This part catches the wind for a large outdoor wind chime and pulls sideways on the cord that moves the strikers. It hangs from a 1.6 mm cord tied through it near the top, must give at least 0.12 N in a 3 m/s wind square on it, and may weigh 0.16 kg, since more weight would hold the cord too straight. The room below the chime's tubes allows a height of 210 mm, people pass close by, so it may have no pointed corners or sharp edges, and 400 are made a year.

A flat plate gives the most push for its weight. At 156 × 184 mm with the corners cut back by 41 mm, the area is 0.0253 m², and a 3 m/s wind gives 0.5 × 1.2 × 3² × 1.15 × 0.0253 = 0.157 N. The cuts turn four square corners into eight blunt ones, each rounded to 1 mm.

The material is 5052-H32 aluminium sheet, 2 mm thick, which comes to about 0.14 kg with its coat. A 3 mm sheet would weigh over 0.2 kg.

The sheet is laser cut, which needs no die at this volume, then countersunk, tumbled to take off the sharp edges, and powder coated. The 4 mm hole is centred 11 mm below the top edge, which leaves 9 mm of metal above it. It is countersunk to 5 mm on both faces, because the cord bends round its rim and rubs there whenever the sail moves.

The part in FreeCAD (millimetres):

```python
"""Sail. Lies flat, with its bottom edge on the x axis."""

import FreeCAD as App
import Part
from FreeCAD import Vector

SAIL_W, SAIL_H, SAIL_CORNER, SAIL_TIP_R = 156, 184, 41, 1
SAIL_T, SAIL_SINK = 2, 5  # the hole is countersunk on both faces to spare the cord
SAIL_HOLE, SAIL_HOLE_DOWN = 4, 11
SAIL_HOLE_Y = SAIL_H - SAIL_HOLE_DOWN


def upright_edges(shape):
    return [e for e in shape.Edges if e.BoundBox.ZLength > SAIL_T / 2]


sail = Part.makeBox(SAIL_W, SAIL_H, SAIL_T, Vector(-SAIL_W / 2, 0, -SAIL_T / 2))
sail = sail.makeChamfer(SAIL_CORNER, upright_edges(sail))
sail = sail.makeFillet(SAIL_TIP_R, upright_edges(sail))

sail = sail.cut(
    Part.makeCylinder(SAIL_HOLE / 2, SAIL_T + 2, Vector(0, SAIL_HOLE_Y, -SAIL_T / 2 - 1))
)
for side in (1, -1):
    sink = Part.makeCone(
        SAIL_SINK / 2,
        0,
        SAIL_SINK / 2,
        Vector(0, SAIL_HOLE_Y, side * SAIL_T / 2),
        Vector(0, 0, -side),
    )
    sail = sail.cut(sink)

result = sail
Part.show(result)
```
